One side of a small camera head turns on a servo; the other needs a pivot that also lets the cables through. Measure from the outer face of the head's cheek, outward positive.

The cheek is 4.5 mm thick printed nylon with a 12.4 mm hole. Inside it has a hexagon pocket, 14.4 across flats and 2.5 deep. The yoke's bearing, 15 x 21 x 4, sits from 2 to 6, flush with the yoke's outer face; its inner ring is 17 mm across. Three leads of 2.5 mm pass through, each with a 6 mm plug already fitted.

The pivot goes in from outside once the cheek stands beside the yoke's arm, with no room for a spanner on its rim. Up to 20 mm outward is free. It carries about 2 N of the head's weight, plus knocks. Rain. 25 a year.

The bore comes first. Nine millimetres lets the last 6 mm plug pass beside the two leads already there. An M12 x 0.75 thread still leaves 0.9 mm of wall at its relief; a coarse thread would cut deeper. At these loads 6061-T6 is ample, and it turns cleanly from bar.

The 14.97 mm journal slides through the bearing and butts on the cheek, where a thin nut in the pocket clamps it. The thread is 4.5 mm long with its relief, so it ends flush with the cheek and does not chafe the leads.

Outside, a 17 mm step 0.8 mm high meets only the bearing's inner ring. The 22 mm flange behind it covers the bearing against rain without rubbing. Two 2 mm holes in the flange's face, 16.5 mm apart, take a pin spanner. A 13 mm nose ends the piece, and both ends of the bore are chamfered for the leads.

The model, in CadQuery:

```python
"""Tilt pivot."""

import cadquery as cq

LEAD_IN = 0.5
SLIP = 0.03  # off a shaft that slides into its bore
YOKE_W = 120
CRADLE_LEFT = -54
CHEEK_T = (4.5, 7.5)
TILT_BEARING = (15, 21, 4, 17)  # 6702
PIVOT_FLANGE, PIVOT_NOSE, PIVOT_BORE, PIVOT_GAP = (22, 3), (13, 4), 9, 0.8
PIVOT_THREAD = (12, 0.75, CHEEK_T[0])
PIVOT_RELIEF = (10.8, 1.6)
PIVOT_PIN_D = 2
PIVOT_PIN_SPAN = 16.5


def stepped(*steps, start=0):
    """The corners (radius, z) of diameters that follow each other, each given as (diameter, length)."""
    corners = []
    for diameter, length in steps:
        corners += [(diameter / 2, start), (diameter / 2, start + length)]
        start += length
    return corners


PIVOT_JOURNAL = YOKE_W / 2 + CRADLE_LEFT
PIVOT_FACE = PIVOT_JOURNAL + PIVOT_GAP + PIVOT_FLANGE[1]

thread, _, length = PIVOT_THREAD
end = PIVOT_FACE + PIVOT_NOSE[1]
outside = stepped(
    (thread, length - PIVOT_RELIEF[1]),
    PIVOT_RELIEF,
    (TILT_BEARING[0] - SLIP, PIVOT_JOURNAL),
    (TILT_BEARING[3], PIVOT_GAP),
    PIVOT_FLANGE,
    PIVOT_NOSE,
    start=-length,
)
pivot = (
    cq.Workplane("XZ")
    .polyline([*outside, (PIVOT_BORE / 2, end), (PIVOT_BORE / 2, -length)])
    .close()
    .revolve(360, (0, 0), (0, 1))
)
pivot = pivot.faces("<Z or >Z").edges().chamfer(LEAD_IN)
pivot = pivot.edges("%CIRCLE").edges(cq.selectors.RadiusNthSelector(-1)).edges(">Z").chamfer(1)

# For a pin spanner
pins = (
    cq.Workplane("XY", origin=(0, 0, PIVOT_FACE))
    .polarArray(PIVOT_PIN_SPAN / 2, 0, 360, 2)
    .circle(PIVOT_PIN_D / 2)
    .extrude(-PIVOT_PIN_D)
)

result = pivot.cut(pins)
```
